Design the hub that carries a driven wheel. Distances run inboard from the wheel's mounting face.

- Wheel: 4 mm disc, 60 mm centre hole, four M10 bolts on a 100 mm circle. Its middle plane lies 11 mm outboard.
- Two sealed bearings, 30 × 55 × 13, at 18 to 31 and 61 to 74 mm. The hub must hold their inner rings endwise; a lip of their housing, from 31 to 61 mm, stops the outer rings.
- Gearbox shaft: sliding spline ISO 14, 6 × 16 × 20, from 54 to 94 mm. It must carry torque only.
- Four M6 screws of the bearing housing, on a 78 mm circle midway between the wheel bolts, are tightened with the hub in place.
- Beyond 80 mm there is only a 40 mm bore, and the gearbox starts at 110.
- A rubber plug for a 22 mm bore, 8 mm deep, closes the hub's outboard end.

Loads: 456 N of weight, 365 N sideways at the tyre's 200 mm radius, 100 N m of torque. Wet floors. 200 a year.

The side load rules. At the outer bearing the hub sees 365 × 0.2 + 456 × 0.0355 = 89 N m. On a 30 mm journal with a 22 mm bore that is 47 MPa, easy for C45.

The hub is turned, with journal and bore in one chucking so that they run true, and the journal is then ground. A 36 mm shoulder stops the outer bearing, and a circlip groove, 28.6 × 1.6, holds the inner one.

The spline is broached over 37 mm, all of it on the shaft. At 100 N m its flanks see about 26 MPa. Outboard of it the bore opens to 22 mm, wider than the spline's 20, so the broach runs free.

The flange is 124 mm across and 12 mm thick, which gives the M10 bolts their thread. A 59.9 mm pilot stands 5 mm proud and centres the 4 mm disc. Four 12 mm holes on the 78 mm circle let a driver through to the housing's screws. Zinc keeps off rust, but the ground journal is masked from it and greased: even 5 µm of zinc would add 10 µm to the diameter, more than the whole 9 µm of its k5 tolerance.

The model, in build123d:

```python
"""Wheel hub. Its own bearings alone locate it: it slides on the gearbox's spline. z runs outboard from the robot's middle; the wheel's mounting face lies at z = 364. stock is what the journal's radius keeps for the grinder: at 0 the hub is finished."""

from build123d import *

JOURNAL_TIGHT = 0.01  # a bearing on its ground journal, k5
LEAD = 0.5  # lead-in chamfer
RIM_DISC_X, RIM_DISC_T, RIM_PILOT, WHEEL_CIRCLE = 364, 4, 60, 100  # hub face 4 x 100
SPLINES = 6
SPLINE_ROOT = 16
SPLINE_D = 20
SPLINE_W = 4
HUB_BEARING, HUB_BEARING_X = (30, 55, 13), (290, 333)  # 6006
HOUSING_CIRCLE = 78
HUB_D, HUB_T, HUB_END, HUB_SPLINED, HUB_BORE, HUB_GROOVE = 124, 12, 273, 37, 22, (28.6, 1.6)  # groove for DIN 471 30 x 1.5
DOWN = (Align.CENTER, Align.CENTER, Align.MAX)
CUT = Mode.SUBTRACT


def hole(d, depth):
    Cylinder(d / 2, depth, align=DOWN, mode=CUT)


def turned(corners):
    """A body of revolution about z through corners (radius, z), or (radius, z, chamfer)."""
    points = []
    for before, here, after in zip(corners[-1:] + corners[:-1], corners, corners[1:] + corners[:1]):
        at = Vector(here[:2])
        points += [at + (Vector(other[:2]) - at).normalized() * here[2] for other in (before, after)] if len(here) > 2 else [at]
    with BuildPart() as body:
        with BuildSketch(Plane.XZ):
            with BuildLine():
                Polyline(*points, close=True)
            make_face()
        revolve(axis=Axis.Z)
    return body.part


def circle_of(d, count, z=0, start=0):
    return [Rot(0, 0, start + 360 * k / count) * Pos(d / 2, 0, z) for k in range(count)]


def spline_section(play=(0, 0)):
    """The wheel drive's spline, less its play on diameters and flanks."""
    with BuildSketch() as section:
        Circle((SPLINE_ROOT - play[0]) / 2)
        with PolarLocations(SPLINE_ROOT / 2, SPLINES):
            Rectangle(SPLINE_D - SPLINE_ROOT + 1, SPLINE_W - play[1])
        Circle((SPLINE_D - play[0]) / 2, mode=Mode.INTERSECT)
    return section.sketch


stock = 0

journal, shoulder, flange = (HUB_BEARING[0] + JOURNAL_TIGHT) / 2 + stock, HUB_BEARING_X[1] + HUB_BEARING[2], RIM_DISC_X - HUB_T
groove, pilot, end = HUB_BEARING_X[0], (RIM_PILOT - 0.1) / 2, RIM_DISC_X + RIM_DISC_T + 1
with BuildPart() as hub:
    add(turned([(SPLINE_ROOT / 2, HUB_END, LEAD), (journal, HUB_END, 1), (journal, groove - HUB_GROOVE[1]), (HUB_GROOVE[0] / 2, groove - HUB_GROOVE[1]),
                (HUB_GROOVE[0] / 2, groove), (journal, groove), (journal, shoulder), (HUB_BEARING[0] / 2 + 3, shoulder), (HUB_BEARING[0] / 2 + 3, flange), (HUB_D / 2, flange, 1),
                (HUB_D / 2, RIM_DISC_X, 1), (pilot, RIM_DISC_X), (pilot, end, 1), (HUB_BORE / 2, end, LEAD), (HUB_BORE / 2, HUB_END + HUB_SPLINED), (SPLINE_ROOT / 2, HUB_END + HUB_SPLINED)]))
    extrude(Plane.XY.offset(HUB_END) * spline_section(), amount=HUB_SPLINED, mode=CUT)
    with Locations(*circle_of(WHEEL_CIRCLE, 4, RIM_DISC_X)):
        hole(10, HUB_T)
    with Locations(*circle_of(HOUSING_CIRCLE, 4, RIM_DISC_X, 45)):  # for the driver
        hole(12, HUB_T)

result = hub.part
```
